The centre of our extension table's base is a stack of two identical flat plates, 36 mm thick together. Please design the plate; we need 600 a year.

Measure from its centre, x along the table. Four legs enter from below on the 45° diagonals, each with a tenon 105 mm long radially, 30 mm wide and 36 mm high, centred 121 mm out. Two 22 mm thick frame rails stand across the top at x = ±346, with M8 threads opening downwards at y = ±80. Two small blocks sit on top at x = ±180, y = -25, each held from below by two 5 mm countersunk screws, 19 mm either side along y.

A leg can bring 325 Nm into the stack, and one rail can press down with 800 N. A swinging panel passes close above, so stay within 165 mm of the long centreline. Dry rooms; the plate is in shadow but can be seen.

Four legs pull in four directions, so a solid board could never have its grain along all of them. Plywood is strong both ways and stays flat. Two layers of 18 mm stock give the 36 mm, routed from one side and painted, with the glue faces masked.

The plate is 740 × 310 mm, which keeps its edge at 155 mm, clear of the swinging panel. That leaves 20 mm of wood outside the mortises and 73 mm between neighbours. Towards the rails it narrows to 220 mm.

The worst load is a leg's 325 Nm, passing across the middle to the leg opposite. On the other diagonal, between and outside the mortises, about 210 mm of width remains, so the stack sees 325,000/(210 × 36²/6) = 7.2 MPa, low for plywood. The rail's 800 N gives less.

The mortises have 0.1 mm of glue room, and 4.5 mm radius reliefs let square tenon corners in. The bolt holes are 9 mm. The block screws get 5.5 mm holes with 10 mm countersinks; both layers have them, so one program cuts both.

The part in FreeCAD (millimetres):

```python
"""Hub."""

from math import radians, tan
import FreeCAD as App
import Part
from FreeCAD import Vector

CLEAR_5 = 5.5
SINK_5 = 10
RAIL_T = 22
WELL_X = 335
CROSS_X = WELL_X + RAIL_T / 2
BOLT_HOLE = 9
HUB_TOP, HUB_T, HUB_L, HUB_W, HUB_R = 620, 18, 740, 310, 30
HUB_H, HUB_MIDDLE_L, HUB_END_W, HUB_BOLT_Y = 2 * HUB_T, 380, 220, 80
LEG_ANGLES = (45, 135, 225, 315)
HEEL_R = 590
INNER_LEAN = 42
GLIDE_T = 5
LEG_H = HUB_TOP - HUB_H - GLIDE_T
LEG_IN = LEG_H * tan(radians(INNER_LEAN))
TENON_L, TENON_T, GLUE_GAP = 105, 30, 0.1  # through both layers of the hub, flush with the leg's inner edge
MORTISE_RELIEF = 4.5
MORTISE_R, MORTISE_L, MORTISE_W = HEEL_R - LEG_IN + TENON_L / 2, TENON_L + GLUE_GAP, TENON_T + GLUE_GAP
BLOCK_SCREW_Y = 19
REST_X = 180
REST_Y = -25
BOTH = (-1, 1)


def mortise():
    x0, x1 = MORTISE_R - MORTISE_L / 2, MORTISE_R + MORTISE_L / 2
    y, r = MORTISE_W / 2, MORTISE_RELIEF
    edges = [
        Part.LineSegment(Vector(x0, -y, 0), Vector(x1, -y, 0)),
        Part.Arc(Vector(x1, -y, 0), Vector(x1 + r, -y + r, 0), Vector(x1, -y + 2 * r, 0)),
        Part.LineSegment(Vector(x1, -y + 2 * r, 0), Vector(x1, y - 2 * r, 0)),
        Part.Arc(Vector(x1, y - 2 * r, 0), Vector(x1 + r, y - r, 0), Vector(x1, y, 0)),
        Part.LineSegment(Vector(x1, y, 0), Vector(x0, y, 0)),
        Part.Arc(Vector(x0, y, 0), Vector(x0 - r, y - r, 0), Vector(x0, y - 2 * r, 0)),
        Part.LineSegment(Vector(x0, y - 2 * r, 0), Vector(x0, -y + 2 * r, 0)),
        Part.Arc(Vector(x0, -y + 2 * r, 0), Vector(x0 - r, -y + r, 0), Vector(x0, -y, 0)),
    ]
    wire = Part.Wire([e.toShape() for e in edges])
    return Part.Face(wire).extrude(Vector(0, 0, HUB_T))


side = [(HUB_L / 2, HUB_END_W / 2), (HUB_MIDDLE_L / 2, HUB_W / 2), (-HUB_MIDDLE_L / 2, HUB_W / 2), (-HUB_L / 2, HUB_END_W / 2)]
outline = [Vector(x, y, 0) for x, y in side + [(-x, -y) for x, y in side]]
hub = Part.Face(Part.makePolygon(outline + outline[:1])).extrude(Vector(0, 0, HUB_T))
upright = [e for e in hub.Edges if abs(e.Vertexes[0].Z - e.Vertexes[-1].Z) > HUB_T / 2]
hub = hub.makeFillet(HUB_R, upright)
for a in LEG_ANGLES:
    hub = hub.cut(mortise().rotated(Vector(0, 0, 0), Vector(0, 0, 1), a))

# bolt holes and countersunk screw holes, drilled from the underside
for s in BOTH:
    for t in BOTH:
        hub = hub.cut(Part.makeCylinder(BOLT_HOLE / 2, HUB_T, Vector(s * CROSS_X, t * HUB_BOLT_Y, 0)))
        screw = Vector(s * REST_X, REST_Y + t * BLOCK_SCREW_Y, 0)
        hub = hub.cut(Part.makeCylinder(CLEAR_5 / 2, HUB_T, screw))
        hub = hub.cut(Part.makeCone(SINK_5 / 2, 0, SINK_5 / 2, screw))

result = hub
Part.show(result)
```
